- Removable cover over a service window in a laser cutter's side wall.
- The window is 820 mm wide and 493 mm high in 2 mm sheet. All positions count from its centre.
- Posts with M4 threads stand behind the wall. The threads for this cover are at 424.5 mm left and right, 215 mm up and down.
- Each post's centre line, 452.5 mm from the window's centre, is the boundary to the next cover.
- Air must enter low down, for a 120 mm fan with about 88 cm² of open area.
- It comes off with a hand tool, and must be earthed through its screws.
- Visible from outside; 1,200 a year.

The cover has to find its window by itself, since a person holds it with one hand and drives screws with the other. Flanges along top and bottom drop into the window. They stand 490 mm apart outside, which leaves 1.5 mm above and below, and are 810 mm long, 5 mm short at each end.

The face is 880 mm wide, so it laps the wall by 30 mm at each side and reaches the posts' threads, yet stays 12.5 mm short of the boundary. The flanges also stiffen the long edges, so 1.5 mm DC01 is enough.

Fifteen slots of 7 x 90 mm in the lower half give about 93 cm², a little more than the fan's opening.

Everything is cut by laser in one go, then two bends and powder coat. The four 4.5 mm holes take M4 screws with serrated washers, which bite through the coat and earth the sheet.

The part in CadQuery (millimetres):

```python
"""Side cover. Vented; its flanges drop into the side panel's window.
The origin is the window's centre, on the wall's outer face: y runs up the wall, and z points out of it.
Heights in SIDE_COVER_Z and COVER_SCREWS count from the floor."""

import math
import cadquery as cq

SIDES = (-1, 1)
CLEAR = {3: 3.4, 4: 4.5, 5: 5.5, 6: 6.6, 8: 9, 10: 11}
COVER_T = 1.5
SIDE_COVER_W, SIDE_COVER_Z, SIDE_WINDOW_W = 880, (160, 650), 820
BAY_L = 905
COVER_SCREWS = [(s * 28, z) for s in SIDES for z in (190, 620)]


def flange(length, edge, depth, t):
    """A square flange on the sheet's edge at y = edge; it stands two thicknesses further out.
    The bend has an inside radius of one thickness."""
    return (
        cq.Workplane("YZ")
        .moveTo(edge - t, t)
        .lineTo(edge, t)
        .tangentArcPoint((2 * t, -2 * t))
        .lineTo(edge + 2 * t, t - depth)
        .lineTo(edge + t, t - depth)
        .lineTo(edge + t, -t)
        .tangentArcPoint((-t, t))
        .lineTo(edge - t, 0)
        .close()
        .extrude(length / 2, both=True)
    )


SIDE_COVER_HOLES = [(math.copysign(BAY_L / 2, y) - y, z - sum(SIDE_COVER_Z) / 2) for y, z in COVER_SCREWS]

t, half = COVER_T, (SIDE_COVER_Z[1] - SIDE_COVER_Z[0]) / 2 - 2 * COVER_T
side_flange = flange(SIDE_WINDOW_W - 10, half, 16, t)
cover = (
    cq.Workplane("XY")
    .rect(SIDE_COVER_W, 2 * half)
    .extrude(t)
    .edges("|Z")
    .fillet(5)
    .union(side_flange)
    .union(side_flange.mirror("XZ"))
)
cover = (
    cover.faces(">Z")
    .workplane(origin=(0, 0, t))
    .pushPoints(SIDE_COVER_HOLES)
    .hole(CLEAR[4])
)
cover = (
    cover.faces(">Z")
    .workplane(origin=(0, 0, t))
    .pushPoints([(x, y) for x in (-110, 0, 110) for y in range(-170, -89, 20)])
    .slot2D(90, 7)
    .cutThruAll()
)

result = cover
```
